- Sets the distance between a balancing spring's pivot and the cast lug that carries it, on an M8 screw through the middle.
- One end bears on the inner ring of an 8 × 22 × 7 mm ball bearing, whose inner ring is about 12.5 mm across. The other meets the lug's flat face, 19.5 mm away.
- The spring's thimble swings round the bearing. Its flange reaches 3.5 mm past the bearing toward the lug, and has a 19 mm bore.
- The spring pulls with up to 800 N, square to the screw, at the bearing's middle.
- One more per arm spaces a hose holder from a washer on the same size of screw, with a light load.
- Open air of a workshop.
- Three per arm, 3,000 a year.

The two ends want different diameters. At the bearing a 12 mm neck touches only the inner ring, and passes through the thimble's bore with 3.5 mm all round. The neck is 4.5 mm long, so the swinging flange keeps 1 mm from the step.

At the lug the foot widens to 22 mm. The spring's pull acts 23 mm out from there: 800 N × 23 mm = 18.4 N m. With a foot radius of 10.5 mm inside the chamfer, the screw needs about 18.4 / 0.0105 = 1.8 kN to keep it from tipping right over. Two other needs are greater. At a friction of 0.15, the foot slides below 800 N / 0.15 = 5.3 kN. Its edge begins to lift below 18.4 / 0.0031 = 5.9 kN, where 3.1 mm is the section modulus of its face over its area. So the screw is tightened to 15 N m, which gives about 15 / (0.2 × 0.008) = 9.4 kN. That presses the neck's end, 28.5 mm² inside its chamfers, with 330 MPa, which C45 bears.

It is turned from C45 bar, drilled 8.2 mm for the screw, and zinc plated against rust. The hose holder needs no size of its own, so the same piece serves there.

CAD program (CadQuery, mm):

```python
"""Spring spacer. z is measured from the robot's middle: the end on the bearing lies at 115.5, the end on the lug at 135."""

import cadquery as cq

LUG_IN = 135
SPRING_X = 112

start = SPRING_X + 3.5
shoulder = 120
neck, collar, bore = 12, 22, 8.2  # diameters
edge = 0.5

piece = (
    cq.Workplane("XY")
    .workplane(offset=start)
    .circle(neck / 2)
    .extrude(shoulder - start)
    .faces(">Z")
    .workplane()
    .circle(collar / 2)
    .extrude(LUG_IN - shoulder)
    .faces(">Z")
    .workplane()
    .hole(bore)
)

# every rim but the inner corner where the neck meets the collar
result = (
    piece.edges("%CIRCLE")
    .filter(lambda e: abs(e.Center().z - shoulder) > 0.01 or e.radius() > neck / 2 + 0.01)
    .chamfer(edge)
)
```
